An arm of a heavy-lift quadcopter spans from a clamp on the frame to the motor's mount. All radii are from the craft's centre.

1. The frame clamp has a 25 mm bore from radius 126 to 167, the mount one from 337 to 375. Both have a shoulder at the far end.
2. Upright M4 bolts cross at radii 138 and 366.5. They also set the motor upright.
3. Three motor leads, each 3.5 mm thick, run inside and must get past both bolts in guides 21.8 mm across.
4. The motor sits at radius 405 and lifts up to 98 N, with 3 N m of torque about the upright.
5. Use is in dry weather up to 40 °C, and 1,600 are needed a year.

The sockets fix the outside and the length: 24.96 mm for a sliding fit, and 375 − 126 = 249 mm. What remains open is the material and the wall.

At the clamp's mouth the moment is 98 N x (405 − 167) mm = 23.3 N m. With a 21.96 mm bore the section modulus is 612 mm³, so the stress is 38 MPa. Phenolic laminate tube stands about 100 MPa in bending, and it insulates the leads. The bore leaves room for the guides. The material's weakness is stiffness: the motor rises about 8 mm at full thrust, which flight tests must accept.

The tube is sawn from stock. Both 4.2 mm cross holes, 12 mm from one end and 8.5 mm from the other, are drilled in one jig, because any twist between them would tilt the motor. They lie well inside the sockets, away from the section with the highest moment.

The part in build123d (millimetres):

```python
"""Arm tube. It runs along +x from its inner end at x = 0, which sits at radius 126; z is up."""

from build123d import *

DIAGONAL = 810
MOTOR_R = DIAGONAL / 2
TUBE_D, TUBE_BORE, TUBE_PLAY = 25, 22, 0.04
ROOT_MOUTH_R = 167
MOUNT_REACH = 68
ROOT_GRIP = 41
MOUNT_GRIP = 38
ROOT_BOLT, MOUNT_BOLT, BOLT_HOLE = 29, 29.5, 4.2  # cross bolts, from the sleeve's mouth
TUBE_START = ROOT_MOUTH_R - ROOT_GRIP
TUBE_L = MOTOR_R - MOUNT_REACH + MOUNT_GRIP - TUBE_START
TUBE_HOLES = (ROOT_GRIP - ROOT_BOLT, TUBE_L - MOUNT_GRIP + MOUNT_BOLT)

with BuildPart() as part:
    with BuildSketch(Plane.YZ):
        Circle((TUBE_D - TUBE_PLAY) / 2)
        Circle((TUBE_BORE - TUBE_PLAY) / 2, mode=Mode.SUBTRACT)
    extrude(amount=TUBE_L)
    with Locations(*((x, 0) for x in TUBE_HOLES)):
        Hole(BOLT_HOLE / 2)

result = part.part
```
